A robot's round foot has its screws further in than those of the carriage that carries it, and this part bridges the two. When a brake slips the foot tips with up to 660 Nm.

Datum: centre of the foot's underside, z up.
- Foot: 190 mm in diameter, four M8 screws on a 170 mm circle at 45°, 135° and so on, and two 8 mm pins at x = ±85, each sunk 12 mm.
- Carriage: two flat strips below, 16 mm wide and 190 long along x, centred at y = ±84.5. M8 threads at x = ±84 in each. The strips stand 90 mm above the table, and the foot may stand at most 150 mm above it.
- A cable bracket bolts to a vertical face at y = 110 with two M6 at x = 12 and 48, z = -15.

It should come off with the robot still on it. Quantity 300 a year.

I choose a flat plate of 6061, 250 x 220 mm and 30 mm thick, which puts the foot 120 mm above the table. Strength doesn't decide the thickness. Between the strips and the foot's screws 660 Nm gives 3.9 kN x 24 mm = 95 Nm, about 3 MPa. The threads decide it: the foot's M8 are 17 mm deep in blind holes that still leave about 10 mm below, so no chip or screw comes out over the track. The bracket's M6 threads enter the edge at mid-thickness.

The screws to the carriage lie 119 mm from the centre. Their heads clear the foot by more than 15 mm, so the plate can be released with the robot standing on it. They sink into 10 mm counterbores, below the surface.

Both pin holes are round, since the plate is the reference for the foot. The edges are chamfered and the plate is painted dark.

CAD program (CadQuery, mm):

```python
"""Robot plate."""

import math
import cadquery as cq

PITCH = {2.5: 0.45, 3: 0.5, 4: 0.7, 5: 0.8, 6: 1.0, 8: 1.25}
CLEAR = {2.5: 2.9, 3: 3.4, 4: 4.5, 5: 5.5, 6: 6.6, 8: 9}
FOOT_CIRCLE = 85
WING_IN = 76.5
WING_OUT = 92.5
WING_TOP = 90
PLATE_X, PLATE_Y, PLATE, PLATE_SCREW_X, EDGE_BREAK = 250, 220, 30, 84, 0.5
FOOT_Z = WING_TOP + PLATE
PLATE_SCREWS = [(i * PLATE_SCREW_X, j * (WING_IN + WING_OUT) / 2) for i in (-1, 1) for j in (-1, 1)]
BRACKET_SCREW_Z = 105
BRACKET_SCREWS = (12, 48)


def tan(degrees):
    return math.tan(math.radians(degrees))


def spun(points):
    """Corners (radius, z), revolved about z."""
    return cq.Workplane("XZ").polyline(points).close().revolve(360, (0, 0, 0), (0, 1, 0)).val()


def drilled(d, depth, point=140):
    """A hole from z = 0 downward that ends in the drill's point."""
    return spun([(0, 0), (d / 2, 0), (d / 2, -depth), (0, -depth - d / 2 * tan(90 - point / 2))])


def tapped(m, depth):
    """A blind thread from z = 0 downward, with the tapping hole below it."""
    core, below = round(m - PITCH[m] + 0.001, 1 if m > 3 else 2) / 2, depth + 1.6 * PITCH[m]
    return spun([(0, 0), (m / 2, 0), (m / 2, -depth), (core, -depth), (core, -below), (0, -below - core * tan(20))])


def at_each(tool, places):
    """Copies of a hole at the points of a workplane."""
    return places.eachpoint(lambda loc: tool.moved(loc), useLocalCoordinates=True)


foot_screws = cq.Workplane("XY").polarArray(FOOT_CIRCLE, 45, 360, 4)
foot_pins = cq.Workplane("XY").pushPoints([(FOOT_CIRCLE, 0), (-FOOT_CIRCLE, 0)])
# z along +y, points given as (z, x)
bracket_screws = (
    cq.Workplane("ZX", origin=(0, PLATE_Y / 2, 0))
    .pushPoints([(BRACKET_SCREW_Z - FOOT_Z, x) for x in BRACKET_SCREWS])
)

plate = (
    cq.Workplane("XY")
    .rect(PLATE_X, PLATE_Y)
    .extrude(-PLATE)
    .edges("|Z").fillet(6)
    .faces(">Z").edges().chamfer(1.5)
    .faces("<Z").edges().chamfer(EDGE_BREAK)
    .pushPoints(PLATE_SCREWS)
    .cboreHole(CLEAR[8], 15, 10)
    .cut(at_each(tapped(8, 17), foot_screws))
    .cut(at_each(drilled(8, 12), foot_pins))
    .cut(at_each(tapped(6, 15), bracket_screws))
)

result = plate
```
